Two corrugated plastic conduits, each 21.2 mm outside, run side by side under a 5 mm aluminium cover on a robot's upper arm, with their centres 21.6 mm apart. Where they enter and leave the cover, something has to hold them against its flat underside, so that the arm's swing doesn't pull them through.

Two M5 x 16 screws come down through the cover, 60 mm apart, centred on the pair and square to the conduits. The conduits must not be crushed or cut, and a fitter must be able to release them from above with one key. Each robot takes two of these, so 2,000 a year.

The screws come from above, so the clamp has to carry the threads. A plastic or sheet bridge would need inserts or nuts; a block of 6061-T6 can be tapped directly. It is sawn from flat bar to 16 x 76 x 25 mm, and channel and threads are cut in one set-up.

The channel is 42.8 mm wide, which is 21.6 + 21.2, so the conduits lie side by side without spreading. It is 20.4 mm deep, 0.8 less than a conduit. When the block meets the cover, each conduit is squeezed by just that much, however hard the screws are tightened. The channel's inner corners have a 5 mm radius.

The conduits flex at the channel's ends with each swing of the arm, and sharp edges there could cut them. At both ends these edges therefore have a 1 mm radius, on the floor, round the corners and on both legs, which leaves 14 of the block's 16 mm to grip. A ball-nosed cutter rounds them in the same set-up.

The channel leaves a 4.6 mm floor and a 16.6 mm leg on each side. Each leg has an M5 thread 12.6 mm deep, and the screw reaches 11 mm into it.

CAD program (CadQuery, mm):

```python
"""Conduit clamp."""

import math
import cadquery as cq

PITCH = {3: 0.5, 4: 0.7, 5: 0.8, 6: 1, 8: 1.25, 10: 1.5, 12: 1.75, 16: 2, 20: 1.5}  # M20 is the fine thread, M20 x 1.5
TAP_DRILL = {3: 2.5, 4: 3.3, 5: 4.2, 6: 5, 8: 6.8, 10: 8.5, 12: 10.2, 16: 14, 20: 18.5}
DRILL_POINT = 140

CONDUIT_D = 21.2
ARM_COVER_T = 5
CLAMP_SIZE, CLAMP_SCREW_SPAN, CONDUIT_GAP = (16, 76, 25), 60, 21.6


def point(d, angle=DRILL_POINT):
    """The length of a drill's point."""
    return d / 2 / math.tan(math.radians(angle / 2))


def tapped_hole(d, length, grip):
    """Blind, with the drill's point under the thread."""
    r, core = d / 2, TAP_DRILL[d] / 2
    thread = length - grip + 2 * PITCH[d]
    drilled = thread + 2 * PITCH[d]
    return (
        cq.Workplane("XZ")
        .polyline([(0, 1), (r, 1), (r, -thread), (core, -thread), (core, -drilled), (0, -drilled - point(2 * core))])
        .close()
        .revolve(360, (0, 0), (0, 1))
    )


CLAMP_SLOT, CLAMP_SLOT_R = (CONDUIT_GAP + CONDUIT_D, CONDUIT_D - 0.8), 5  # squeezes both conduits against the cover
CLAMP_EDGE_R = 1  # on the channel's edges at both ends, where the conduits flex

long, wide, high = CLAMP_SIZE
slot = (
    cq.Workplane("XY")
    .box(long + 2, CLAMP_SLOT[0], CLAMP_SLOT[1] + 12)
    .edges("|X")
    .fillet(CLAMP_SLOT_R)
    .translate((0, 0, -CLAMP_SLOT[1] / 2 + 6))
)
screw_hole = tapped_hole(5, 16, ARM_COVER_T)

clamp = (
    cq.Workplane("XY")
    .box(long, wide, high)
    .translate((0, 0, -high / 2))
    .cut(slot)
    .cut(screw_hole.translate((0, -CLAMP_SCREW_SPAN / 2, 0)))
    .cut(screw_hole.translate((0, CLAMP_SCREW_SPAN / 2, 0)))
)
mouths = cq.selectors.BoxSelector(
    (-long, -CLAMP_SLOT[0] / 2 - 0.01, -CLAMP_SLOT[1] - 0.01),
    (long, CLAMP_SLOT[0] / 2 + 0.01, 1),
)
clamp = clamp.faces("<X or >X").edges(mouths).fillet(CLAMP_EDGE_R)

result = clamp
```
